In the motor housing of a transfer switch, a plate carries the lower bearings of two gear shafts and ties the foot of the gear frame to the housing; 10,000 are needed a year, for dry indoor use. From the idler's axis, whose bush is 10 outside, the second shaft's 12 mm bush is at (-28.1, -8.1), a 36 mm motor hung from above passes through at (-48.1, 17.5), and M4 standoffs end at (-59.5, -26), (-22.5, -27) and (-19.5, 31). The frame slides in along x until it meets a wall at x = 12.3, 2.2 thick, with five slots 8.1 x 2.1 at 15 pitch from y = -27 to 33, guided by a grooved rail behind y = 38; an end plate at x = -67.5 then closes over it with a hollow 6 deep, whose 1.2 ribs at y = ±20 are cut back by 3, and at 20 N m on the output the idler's lower bush takes about 1.4 kN sideways.

The plate holds shaft centres and passes tooth forces into the housing, all in one plane, so it is stamped from 2 mm DC01 and zinc plated.

- **Bearing holes:** 10 and 12, punched small and then reamed. A punched edge is partly torn, and a pressed bush needs a full round seat to keep the gears' centres.
- **Thickness:** the idler's bush presses on its hole with 1400 / (10 x 2) = 70 MPa, well below the yield of mild steel. Two millimetres also fit the wall's slots.
- **Tenons:** five, 8 wide, enter the wall as the frame slides home, so the far end needs no screws.
- **Open end:** two notches, 2 wide, straddle the end plate's 1.2 ribs with 0.4 on each side. Their floors, 0.05 off the ribs' ends, keep the plate against the wall and this end from swinging far. The tenons, with 0.05 on each side in their slots, fix the plate sideways.
- **Motor hole:** 37, which leaves 0.5 round the motor. The motor hangs from above, and touching it here would strain it.
- **Standoff holes:** three of 4.3.

The model, in CadQuery:

```python
"""Lower gear plate. The idler's axis, the brief's datum, lies at x = -57.5, y = 0."""

from math import cos, radians, sin
import cadquery as cq

LEAD_IN = 0.5
PLATE_CORNER = 2
PLAY = 0.1
SNUG = 0.05
M4_HOLE = 4.3
END_RIB_Y = 20
END_SEAT = 3
MECH_W = 43
SHAFT_X = -MECH_W / 2
CASE_X, CASE_FLOOR = (-125, -MECH_W), 2.2
PLATE_T = 2
PLATE_LEFT = -130.3
PLATE_Y = (-33, 41)
PLATE_TENONS, PLATE_TENON_W = range(-27, 34, 15), 8
STANDOFFS = [(-117, -26), (-80, -27), (-77, 31)]
COARSE = 1.5
SHAFT_TEETH = 24
LAY_TEETH = 15
FINE = 1
WHEEL_TEETH = 50
MOTOR_TEETH = 15
LAY_BEARING, MOTOR_BEARING = 196, 128  # degrees from the shaft before
IDLER_BUSH = 10
LAY_BUSH = 12
MOTOR_D = 36


def both(half):
    return (-half, half)


def about(middle, size):
    return (middle - size / 2, middle + size / 2)


def polar(radius, angle, centre=(0, 0)):
    return (centre[0] + radius * cos(radians(angle)), centre[1] + radius * sin(radians(angle)))


def patch(u, v):
    """Draws a rectangle over two spans."""
    return (
        cq.Workplane("XY")
        .moveTo(sum(u) / 2, sum(v) / 2)
        .rect(abs(u[1] - u[0]), abs(v[1] - v[0]))
    )


IDLER_AT = (SHAFT_X - COARSE * SHAFT_TEETH, 0)
LAY_AT = polar(COARSE * (SHAFT_TEETH + LAY_TEETH) / 2, LAY_BEARING, IDLER_AT)
MOTOR_AT = polar(FINE * (WHEEL_TEETH + MOTOR_TEETH) / 2, MOTOR_BEARING, LAY_AT)


def gear_plate(stock):
    """Tenons hold it in the case's side; two slots straddle the ribs of the end plate."""
    plate = (
        patch((PLATE_LEFT, CASE_X[1] - CASE_FLOOR), PLATE_Y)
        .extrude(PLATE_T)
        .edges("|Z")
        .fillet(PLATE_CORNER - LEAD_IN)
    )
    for y in PLATE_TENONS:
        tenon = patch((CASE_X[1] - CASE_FLOOR, CASE_X[1] - PLAY), about(y, PLATE_TENON_W))
        plate = plate.union(tenon.extrude(PLATE_T))
    for y in both(END_RIB_Y):
        slot = patch((PLATE_LEFT, CASE_X[0] - END_SEAT + SNUG), about(y, PLATE_T))
        plate = plate.cut(slot.extrude(PLATE_T))
    return (
        plate
        .pushPoints(STANDOFFS).circle(M4_HOLE / 2).cutThruAll()
        .pushPoints([IDLER_AT]).circle((IDLER_BUSH - stock) / 2).cutThruAll()
        .pushPoints([LAY_AT]).circle((LAY_BUSH - stock) / 2).cutThruAll()
        .pushPoints([MOTOR_AT]).circle(MOTOR_D / 2 + LEAD_IN).cutThruAll()
    )


stock = 0

result = gear_plate(stock)
```
